A spring preloads the bearings of a slow output shaft in a camera head. Something must hold that spring at its working height without anyone measuring or shimming.

From the shaft's end face as datum: the shaft is 11.99 mm across and has an M4 thread in its end, its mouth chamfered to 4.6 mm. The bearing's inner ring lies 0.5 mm below the end face, and the spring sits on that ring. The spring is a wave type, 12.3 mm inside and 17 mm outside, and must be held at 1.3 mm high, where it pushes with 180 N. A fixed cover lies 2.7 mm above the end face, and nothing that turns may touch it. Greased, dry surroundings. Two thousand a year.

The spring must end 0.8 mm above the shaft's end, since 1.3 − 0.5 = 0.8. So the washer has a 0.8 mm pilot that seats hard on the shaft, and its rim then sets the spring's height by itself. The pilot is 11.99 mm across and passes through the spring's 12.3 mm bore, which keeps the spring centred.

The rim is 17 mm across, to cover the spring, and 1.5 mm thick. That puts its top 2.3 mm above the shaft, 0.4 mm under the cover. No raised screw head fits in that gap, so the washer is countersunk for an M4 screw; the pilot's thickness, added to the rim's, gives the cone most of the depth it needs. An M4 head is 2.48 mm deep and the washer 2.3 mm, so the head's last 0.18 mm goes into the chamfer at the thread's mouth, where it is 4.36 mm across in 4.6 mm.

It is turned from stainless 303, which cuts freely and needs no coating that would change the 0.8 mm. Pilot and seat are cut in one chucking, so the step between them is true.

The part in CadQuery (millimetres):

```python
"""End washer. Z = 0 is the rim's underside, 0.8 mm above the shaft's end face, and the pilot points to -Z.

UPPER_BEARING_Z, SHAFT_END and WASHER_Z are heights from a point further down the shaft; only their differences count here.
"""

import cadquery as cq

LEAD_IN = 0.3
M4_SUNK = 8.96
SLIDE = 0.01
WHEEL_BORE = 12
UPPER_BEARING_Z = 23.5
SHAFT_TOP = WHEEL_BORE - SLIDE
SHAFT_LEAD_IN = 0.5
SHAFT_END = UPPER_BEARING_Z + SHAFT_LEAD_IN
WAVE_D = 17
WAVE_H = 1.3
WASHER_Z = UPPER_BEARING_Z + WAVE_H
WASHER_T = 1.5
WASHER_HOLE = 4.5
WASHER_PILOT = WASHER_Z - SHAFT_END

pilot, hole, r = SHAFT_TOP / 2, WASHER_HOLE / 2, WAVE_D / 2

result = (
    cq.Workplane("XZ")
    .polyline([
        (hole, -WASHER_PILOT),
        (pilot - LEAD_IN, -WASHER_PILOT),
        (pilot, LEAD_IN - WASHER_PILOT),
        (pilot, 0),
        (r, 0),
        (r, WASHER_T),
        (M4_SUNK / 2, WASHER_T),
        (hole, WASHER_T - M4_SUNK / 2 + hole),
    ])
    .close()
    .revolve(360, (0, 0, 0), (0, 1, 0))
)
```
